Drives a conveyor chain and carries its gearmotor and encoder. Positions are in mm along the axis from the belt's middle, plus toward the wall.

- Sprocket: nylon (PA6), bore 20, hub from −15 to 31, key 6 × 6 × 40 centred at 8.
- Two bearing inner rings: bore 20, from 67 to 98 on each side, ball centres at ±80, held by grub screws.
- Gearbox: hollow shaft with bore 20, from −190 to −114, the same key at its middle.
- Encoder hub: bore 20, from 103 to 141, grub screw.
- Torque 25 N m, peak 50, at 45 rpm. At peak the chain pulls across the axis with 811 N at 0.
- At peak the torque arm adds 455 N at −112; the gearmotor weighs 65 N at −152.
- Wet room, 40 a year.

Every neighbour has a 20 mm bore, so the shaft is one plain diameter and everything slides on from the ends. It runs from −190 to 144 mm, 334 mm in all.

The worst section is under the sprocket. The chain's pull between the bearings bends it with 811 × 160 / 4 = 32 N m; the keyway leaves about 640 mm³, so that is 50 MPa. Peak torque adds 35 MPa of shear, and together they make about 79 MPa, low for stainless 303. The overhung gearmotor bends the shaft less.

Two keyways, 6 mm wide, 40 mm long and 3.5 mm deep, are milled in line at 8 and −152 mm. At peak the key's side carries 5,000 N. Only 2.5 mm of its height stands in each hub, so over 34 × 2.5 mm that is 59 MPa. The shaft and the gearbox bear this, but damp nylon yields at about 40 MPa, so the sprocket's keyway would be crushed at peak. The sprocket must be ordered with a stainless hub insert, with the same bore and keyway.

Bright bar already has the right diameter, so the lathe only faces the ends and cuts 1 mm lead-in chamfers. No shoulders are needed, since grub screws hold the bearing rings endways.

The model, in build123d:

```python
"""Head shaft."""

from build123d import *

LEAD_IN = 1
HUB_L = 16
SIDE_X = 65
SHAFT_D = 20
HEAD_SHAFT_X = (-190, 144)
KEY_W, KEY_L, KEY_DEEP, SPROCKET_KEY_X = 6, 40, 3.5, HUB_L / 2  # DIN 6885 A
ARM_T = 4
ARM_SPACER = 45
GEARBOX_W = 76
GEARBOX_X = -(SIDE_X + ARM_SPACER + ARM_T + GEARBOX_W / 2)
X = Vector(1, 0, 0)
CUT = Mode.SUBTRACT
UP = (Align.CENTER, Align.CENTER, Align.MIN)


def facing(point, way, x_dir=None):
    """A place at point whose z runs along way."""
    return Plane(point, x_dir=x_dir, z_dir=way).location


def boss(d, start, way, length, mode=Mode.ADD):
    with Locations(facing(start, way)):
        Cylinder(d / 2, length, align=UP, mode=mode)


ends = HEAD_SHAFT_X
keys = (SPROCKET_KEY_X, GEARBOX_X)

with BuildPart() as shaft:
    boss(SHAFT_D, (ends[0], 0, 0), X, ends[1] - ends[0])
    chamfer(shaft.edges().filter_by(GeomType.CIRCLE), LEAD_IN)
    with BuildSketch(Plane.XY.offset(SHAFT_D / 2)):
        with Locations([(x, 0) for x in keys]):
            SlotOverall(KEY_L, KEY_W)
    extrude(amount=-KEY_DEEP, mode=CUT)

result = shaft.part
```
